Right half of a helmet's pointed visor, joined to the left half at x = 0. Datum: x outwards, y back from the middle of the head, z up.

- Hinge: a 4.5 mm upright pin at x = 106.4, y = 8, through a plate's knuckle 34 mm high and 8 mm across, centred at z = 138. Pull: up to 380 N.
- The helmet inside is an oval 221 x 201 mm. A boss meets the visor's inside at y = −52, z = 30, 92 mm out.
- Raised, the brow edge must swing 130 mm from a crosswise axis at y = 19, z = 138.
- The eye looks out at x = 32, z = 155, through an opening at least 80 mm long.
- Breathing openings: at least 1,000 mm². None may pass a 10 mm rod.
- Brass edging 13 mm wide is held by 3.5 mm rivets, which must not stand proud inside.
- The snout stays behind y = −290.

Light blows, rain; 600 a year.

I draw this half sideways from 1.2 mm DC01 sheet, so the snout is an open half cone rather than a deep narrow one. Its tip ends at y = −246.

The eye slit is 98 x 7 mm, on the crest of a ridge that turns a point away from the eye. Below it, 57 holes of 5 mm give 1,119 mm², and a mouth slit of 39 x 5.5 mm adds 208 mm². All are cut after forming, so they keep their width.

The arm ends in two knuckles, each 17.1 mm long, rolled from the same sheet round a 4.8 mm bore. They stand 0.4 mm clear of the plate's knuckle at each end. At 380 N each sees 190 N x 3 mm / 4.1 mm³, about 140 MPa. That is close to the yield of soft sheet; rolling hardens it, but it needs a test.

The rivet holes are countersunk inside, so the rivets can be peened flush.

DC01 rusts in rain, so the visor is painted inside. Its polished outside stays bare and must be kept oiled.

The model, in build123d:

```python
"""Visor right. It is drawn on the -x side, so x outwards is -x here; z = 0 is the lower edge at the seam."""

from functools import cache
from math import cos, hypot, radians, sin
from build123d import *

SKULL_T = 1.6
VISOR_T, ARM_X, ARM_Y = 1.2, 104, 3  # behind ARM_Y the arms are flat
MASK = [(-5, 142.5, 58, 50), (62, 135, 58, 62), (129, 121, 52, 72), (196, 100, 39.5, 62.5)]  # z, reach, fullness at the front and the cheek
MASK_BOW = 500  # radius at which its front leans back
BROW_TOP, BROW_SLOPE, BROW_END = (-101.5, 187), radians(-28), 45.5  # y, z of the top edge at the middle; its run to the temple
CHIN_FOOT, CHIN_SLOPE, CHIN_END = (-142.5, 0), radians(3.5), 100  # the lower edge likewise
TEMPLE_EDGE, REAR_EDGE = [(-37.5, 161.5), (-15.5, 165)], [(-8.5, 99), (-26, 76), (-36.5, 39)]  # y, z
TIP_Y, TIP_Z, TIP_FLAT = -250, 90.5, 4  # the cone's apex, and how far it is blunted
SNOUT_SIDE, SNOUT_TOP, SNOUT_ROUND, SNOUT_BLEND = 0.485, 0.485, 415, 17  # slopes of the cone; its sides round off toward the cheeks
BELLY = [(31, 67.5), (62.5, 45), (88.5, 33), (114.5, 29), (151, 24.5), (192.5, 17.5)]  # the snout's underside: distance behind the apex, z
EYE = dict(crest=[(12.5, -131, 159.5, 9), (43.5, -120.5, 152.5, 9), (62.5, -111.5, 142.5, 9), (76, -99.5, 131, 9), (85.5, -83, 119.5, 11.5),
                  (91, -59.5, 106, 25), (88.5, -43.5, 99, 29)], hub=(0, -10, 124), depth=23, flanks=(0.86, 1.1))
MOUTH = dict(crest=[(13.5, -168.5, 32.5, 10.5), (27.5, -160, 36, 10.5), (37.5, -148.5, 41.5, 10.5), (39.5, -132, 49.5, 10.5)],
             hub=(0, -121, 74), depth=16.5, flanks=(0.9, 0.8))
RIDGE_R, RIDGE_BLEND = 4, 3
EYE_SLIT, EYE_SLIT_H, EYE_DEPTH = (12.5, 111), 7, 14  # start and end along the crest
MOUTH_SLIT, MOUTH_SLIT_H, MOUTH_DEPTH = (13.5, 47), 5.5, 6
SLIT_R = 1.5  # the cutter's, in the eye slits' corners
TEMPLATE = Plane((-180, -180, 0), x_dir=(1, -1, 0), z_dir=(-1, -1, 0))  # faces the right cheek and lays out its holes
BREATH_D = 5
BREATH_ROWS = [((85, 141), (85, 141), 1), ((74, 137), (98, 135), 2), ((62, 131), (109, 129), 3), ((50, 123), (121, 123), 4),
               ((38, 113), (132, 116), 5), ((26, 104), (146, 108), 6), ((15, 94), (133, 101), 6), ((2, 82), (146, 94), 7),
               ((-8, 72), (134, 82), 7), ((-18, 62), (123, 73), 7), ((15, 54), (111, 63), 5), ((28, 46), (51, 47), 2),
               ((102, 54), (102, 54), 1), ((41, 39), (41, 39), 1)]  # first hole, last hole, count
TRIM_W = 13
RIVET_HOLE = 3.6
SINK = 0.8  # the rivets are cropped and peened flush into countersinks, so that visor and skull pass
BROW_RIVETS, CHIN_RIVETS, SIDE_RIVETS = (0, 45, 79), (0, 58, 92.5), (12, 61)  # x; x; distance down the rear edge
BORE = 4.8
PIN_X, PIN_Y = ARM_X + BORE / 2, 8
PIVOT_Z = 138
BARREL, MIDDLE, END_PLAY, CURL = 69, 34, 0.4, 300
KNUCKLE, ARM_TOP = (BARREL - MIDDLE) / 2 - END_PLAY, PIVOT_Z + BARREL / 2
KNUCKLE_Z = [PIVOT_Z + way * (BARREL - KNUCKLE) / 2 for way in (-1, 1)]
HINGE_T = SKULL_T
ARM_END = PIN_Y - BORE / 2 - HINGE_T - 2 * END_PLAY  # the arm is notched to here between its knuckles
BROW = Plane((0, *BROW_TOP), x_dir=(1, 0, 0), z_dir=(0, -sin(BROW_SLOPE), cos(BROW_SLOPE)))
CHIN = Plane((0, *CHIN_FOOT), x_dir=(1, 0, 0), z_dir=(0, -sin(CHIN_SLOPE), cos(CHIN_SLOPE)))
BROW_LINE, CHIN_LINE = BROW.offset(-TRIM_W / 2), CHIN.offset(TRIM_W / 2)  # the middles of the strips


def oval(centre, a, b, full=0):
    """An oval, cut off flat on the +x side; full squares its lower half."""
    turns = [radians(angle) for angle in range(54, 307, 18)]
    swell = [1 + full * sin(2 * t) ** 2 * (sin(t) < 0) for t in turns]
    points = [(centre[0] + a * k * cos(t), centre[1] + b * k * sin(t)) for t, k in zip(turns, swell)]
    curve = Edge.make_spline_approx(points, 0.03, min_deg=6, max_deg=9) if full else Edge.make_spline(points, parameters=turns)
    return Face(Wire([curve, Edge.make_line(curve @ 1, curve @ 0)]))


def seat(body, start, way):
    """The tangent plane where a ray from outside first meets a body."""
    point, normal = min(body.find_intersection_points(Axis(start, way)), key=lambda hit: (hit[0] - Vector(start)).length)
    return Plane(point, z_dir=normal)


def punches(planes, d, reach=3):
    return [Solid.make_cylinder(d / 2, 2 * reach, plane.offset(-reach)) for plane in planes]


def side_view(plane, run):
    point = plane.from_local_coords((0, run))
    return point.Y, point.Z


@cache
def mask(lift):
    """The visor's form without snout and ridges, so far outside its outer face."""
    x, back = ARM_X + lift, 4 * PIN_Y - lift
    with BuildPart() as body:
        for z, reach, front, cheek in MASK:
            w, side = front + 0.8 * lift, ARM_Y - cheek - 0.5 * lift
            reach += lift * hypot(1, z / MASK_BOW)
            ahead = -(16 * reach + ARM_Y + 5 * side) / 10  # puts the curve's middle at its reach
            with BuildSketch(Plane.XY.offset(z)):
                with BuildLine():
                    Bezier((x, ARM_Y), (x, side), (w, ahead), (-w, ahead), (-x, side), (-x, ARM_Y))
                    Polyline((-x, ARM_Y), (-x, back), (x, back), (x, ARM_Y))
                make_face()
        loft()
    return body.part


def snout(wall):
    belly = Edge.make_spline([(0, TIP_Z), *BELLY])
    with BuildPart() as body:
        for u in ((TIP_FLAT + wall) / (belly % 0).X / belly.length, *(k / 14 for k in range(1, 15))):
            run, low, _ = belly @ u + (0, wall / (belly % u).X)
            half = SNOUT_SIDE * run * (1 - (run / SNOUT_ROUND) ** 3) - wall * hypot(1, SNOUT_SIDE)
            high = TIP_Z + SNOUT_TOP * run - wall * hypot(1, SNOUT_TOP)
            with BuildSketch(Plane.XZ.offset(-TIP_Y - run)):
                add(oval((0, (low + high) / 2), half, (high - low) / 2, full=0.05))
        loft()
    return body.part


def crest_rows(ridge):
    """From the right end of the crest to a little past the middle."""
    return [(-x, y, z, w) for x, y, z, w in ridge["crest"][::-1]] + ridge["crest"][:2]


def crest_line(ridge):
    return Edge.make_spline([row[:3] for row in crest_rows(ridge)])


def crest_plane(ridge, point):
    """Across a crest; its x points out of the visor, and its y up the face."""
    along, out = crest_line(ridge).tangent_at(point), point - ridge["hub"]
    return Plane(point, out - along * out.dot(along), -along)


def rib(ridge, wall):
    (up, down), depth = ridge["flanks"], ridge["depth"]
    with BuildPart() as body:
        for *point, width in crest_rows(ridge):
            a, b = (width / 2 - wall * (hypot(1, run) - run) for run in (up, down))
            with BuildSketch(crest_plane(ridge, Vector(point))) as section:
                Polygon((-wall, a), (-wall - depth, a + depth * up), (-wall - depth, -b - depth * down), (-wall, -b), align=None)
                fillet(section.vertices().group_by(Axis.X)[-1], RIDGE_R - wall)
        loft()
    return body.part


@cache
def visor_form(wall):
    """The right half of the visor's form and a little more, so far inside its outer face."""
    half = lambda solid: solid.split(Plane.YZ.offset(2), Keep.BOTTOM)
    with BuildPart() as body:
        add(half(mask(-wall)))
        for swelling, blend in ((snout(wall), SNOUT_BLEND), (rib(EYE, wall), RIDGE_BLEND), (rib(MOUTH, wall), RIDGE_BLEND)):
            add(half(swelling))
            fillet(body.edges(Select.NEW).filter_by(lambda e: e.center().X < 0), blend + wall)
    return body.part


def rear_edge():
    return Edge.make_spline([(PIN_Y, ARM_TOP - BARREL), *REAR_EDGE, side_view(CHIN, CHIN_END)])


@cache
def visor_outline():
    """The visor's side view, drawn out across both sides."""
    chin, brow, temple = side_view(CHIN, -10), side_view(BROW, -10), side_view(BROW, BROW_END)
    with BuildPart() as body:
        with BuildSketch(Plane.YZ):
            with BuildLine():
                rear = add(rear_edge()).edge()
                Polyline(rear @ 1, chin, (TIP_Y, chin[1]), (TIP_Y, brow[1]), brow, temple)
                Spline(temple, *TEMPLE_EDGE, (0, ARM_TOP))
                Polyline((0, ARM_TOP), (PIN_Y, ARM_TOP), rear @ 0)
            make_face()
        extrude(amount=120, both=True)
        split(bisect_by=Plane.XZ.offset(-ARM_END))
    return body.part


def inside_rear_edge(u, inset):
    return rear_edge() @ u + (rear_edge() % u).cross(Axis.Z.direction) * inset


def side_seat(run):
    """On the visor's face under the middle of the side strip, so far down the rear edge."""
    y, z, _ = inside_rear_edge(run / rear_edge().length, TRIM_W / 2)
    return seat(mask(0), (-120, y, z), (1, 0, 0))


def front_seat(line, x):
    """On the visor's face under the middle of the brow or chin strip, so far to the right."""
    return seat(mask(0), line.from_local_coords((-x, -50)), line.y_dir)


@cache
def rivet_seats():
    """Trim rivets of the right half and the middle."""
    return {"brow": [front_seat(BROW_LINE, x) for x in BROW_RIVETS], "chin": [front_seat(CHIN_LINE, x) for x in CHIN_RIVETS],
            "side": [side_seat(run) for run in SIDE_RIVETS]}


def sink_seats():
    """The same, on the visor's inside."""
    return [p.reverse().offset(VISOR_T) for seats in rivet_seats().values() for p in seats]


@cache
def breath_seats():
    spots = [Vector(a) + (Vector(b) - Vector(a)) * k / max(n - 1, 1) for a, b, n in BREATH_ROWS for k in range(n)]
    return [seat(visor_form(0), TEMPLATE.from_local_coords(spot), -TEMPLATE.z_dir) for spot in spots]


def crest_points(ridge, start, end, count):
    """Points on a crest, between two distances to the right of the middle."""
    crest, (x, y, z, _) = crest_line(ridge), ridge["crest"][0]
    middle = crest.param_at_point((-x, y, z)) * crest.length + x
    return [crest.position_at(middle - start - (end - start) * k / (count - 1), PositionMode.LENGTH) for k in range(count)]


def slit_points(ridge, start, end, count):
    """A plane that faces a length of crest, and points of the crest on it."""
    points = crest_points(ridge, start, end, count)
    chord, out = (points[0] - points[-1]).normalized(), points[count // 2] - ridge["hub"]
    plane = Plane(points[count // 2], chord, out - chord * out.dot(chord))
    return plane, [tuple(plane.to_local_coords(p))[:2] for p in points]


def slits():
    """Plane, outline on it, and depth of the eye slit and the mouth slit."""
    (eye_plane, eye_points), (mouth_plane, mouth_points) = slit_points(EYE, *EYE_SLIT, 7), slit_points(MOUTH, *MOUTH_SLIT, 3)
    with BuildSketch() as eye:
        trace(Edge.make_spline(eye_points), EYE_SLIT_H)
        fillet(eye.vertices(), SLIT_R)
    with BuildSketch() as mouth:
        SlotArc(Edge.make_three_point_arc(*mouth_points), MOUTH_SLIT_H)
    return {"eye": (eye_plane, eye.face(), EYE_DEPTH), "mouth": (mouth_plane, mouth.face(), MOUTH_DEPTH)}


def knuckle(rolled):
    """A tab on the right arm, about its pin; it lies flat until it is rolled."""
    with BuildPart() as tab:
        with BuildSketch(Plane.XZ.offset(PIN_Y - ARM_END)), Locations((BORE / 2 + VISOR_T / 2, 0)):
            Rectangle(VISOR_T, KNUCKLE)
        extrude(amount=PIN_Y - ARM_END + (0 if rolled else radians(CURL) * (BORE + VISOR_T) / 2), dir=(0, 1, 0))
        if rolled:
            add(curl(KNUCKLE, VISOR_T))
    return tab.part


@cache
def visor_half(rolled):
    """What both halves share, as a right half."""
    with BuildPart() as visor:
        add(visor_form(0) & visor_outline().split(Plane.YZ, Keep.BOTTOM))
        add(visor_form(VISOR_T), mode=Mode.SUBTRACT)
        for plane, outline, depth in slits().values():
            extrude(plane * outline, depth, both=True, mode=Mode.SUBTRACT)
        with Locations(*sink_seats()):
            Cylinder(RIVET_HOLE / 2, 3 * VISOR_T, mode=Mode.SUBTRACT)
            Cone(RIVET_HOLE / 2, RIVET_HOLE / 2 + 2 * SINK, 2 * SINK, mode=Mode.SUBTRACT)
        with Locations(*[(-PIN_X, PIN_Y, z) for z in KNUCKLE_Z]):
            add(knuckle(rolled))
    return visor.part


def curl(length, thickness):
    """Rolled round the z axis; its sheet arrives from -y on the +x side."""
    with BuildPart() as barrel:
        with BuildSketch(Plane.XZ), Locations((BORE / 2 + thickness / 2, 0)):
            Rectangle(thickness, length)
        revolve(revolution_arc=CURL)
    return barrel.part


rolled = True

with BuildPart() as visor:
    add(visor_half(rolled))
    add(punches(breath_seats(), BREATH_D, 2), mode=Mode.SUBTRACT)

result = visor.part
```
